When a fruit gripper closes, its lead screw pulls upward, and this block between the fingers has to take that pull. Heights are from the top of the gripper's body, on the screw's axis. Two cheek plates stand 38 mm apart, joined by two 5 mm cross pins at 54 and 61 mm that hold the block. The screw ends in a 4 mm journal, its tip at 48.7 mm, which needs guiding. A thrust ball bearing, 4 × 9 × 4 mm, sits on its shoulder at 42.2 mm.

The pull is 200 N at most. The screw's nut rises to 41.9 mm and should stop against the block. Near that height the finger links pass 8 mm to either side of the axis. Grease is unwelcome near fruit, and the air is humid. We make 20 grippers a year.

The journal turns in this block and grease is unwelcome, so I mill it from acetal, which runs dry on steel and doesn't corrode. The load allows it. The thrust bearing's seat has about 51 mm², so 200 N presses with 3.9 MPa.

The block is 14 mm wide, which leaves 1 mm to the links at its lower end and 2.4 mm of wall round the bearing. It is 37.9 mm deep, so it just slips between the cheeks. It starts at 41.9 mm, where its underside stops the nut, and ends at 66 mm, with its upper edges rounded to R3.

From below, a 9.1 mm pocket takes the thrust bearing, sunk 0.3 mm so that the nut never touches it. A 4.03 mm hole above guides the journal and ends 2 mm short of the first pin. The pins' holes are reamed to 5.03 mm, so the block slides on.

The model, in FreeCAD:

```python
"""Gripper palm. It is drawn lying down: y is the height above the gripper's body, and z runs along the pins, from midway between the cheeks.
So UP points along the pins, and NORTH up the screw's axis."""

import math
import FreeCAD as App
import Part
from FreeCAD import Vector

RUNNING = 0.03
GRIP_GAP = 38
PIVOT = (38, 52)
FINGER_OPEN = 35
LEVER = 18
LEVER_ANGLE = 100
LINK = 26
NUT_PIN_X = 11
NUT = (32, 12)
GRIP_PIN = 5
PALM_WIDE, PALM_TOP, PALM_PINS, THRUST_BEARING, THRUST_SUNK = 14, 66, [(0, 54), (0, 61)], (4, 9, 4), 0.3  # F4-9M
LEVER_PIN = (PIVOT[0] + LEVER * math.cos(math.radians(90 - FINGER_OPEN + LEVER_ANGLE)),
             PIVOT[1] + LEVER * math.sin(math.radians(90 - FINGER_OPEN + LEVER_ANGLE)))
NUT_Z = LEVER_PIN[1] - math.sqrt(LINK ** 2 - (LEVER_PIN[0] - NUT_PIN_X) ** 2)
PALM_Z = (NUT_Z + NUT[1] / 2, PALM_TOP)
UP = Vector(0, 0, 1)
NORTH = Vector(0, 1, 0)


low, high = PALM_Z
x = PALM_WIDE / 2
long = GRIP_GAP - 0.1
part = Part.makeBox(PALM_WIDE, high - low, long, Vector(-x, low, -long / 2))
top_corners = [e for e in part.Edges
               if abs(e.CenterOfMass.y - high) < 0.01 and abs(e.CenterOfMass.z) < 0.01]
part = part.makeFillet(3, top_corners)

holes = [Part.makeCylinder((GRIP_PIN + RUNNING) / 2, GRIP_GAP, Vector(px, py, -GRIP_GAP / 2), UP)
         for px, py in PALM_PINS]
holes.append(Part.makeCylinder((THRUST_BEARING[1] + 0.1) / 2, THRUST_SUNK + THRUST_BEARING[2],
                               Vector(0, low, 0), NORTH))
holes.append(Part.makeCylinder((THRUST_BEARING[0] + RUNNING) / 2, 7.6, Vector(0, low, 0), NORTH))
for hole in holes:
    part = part.cut(hole)

result = part
Part.show(result)
```
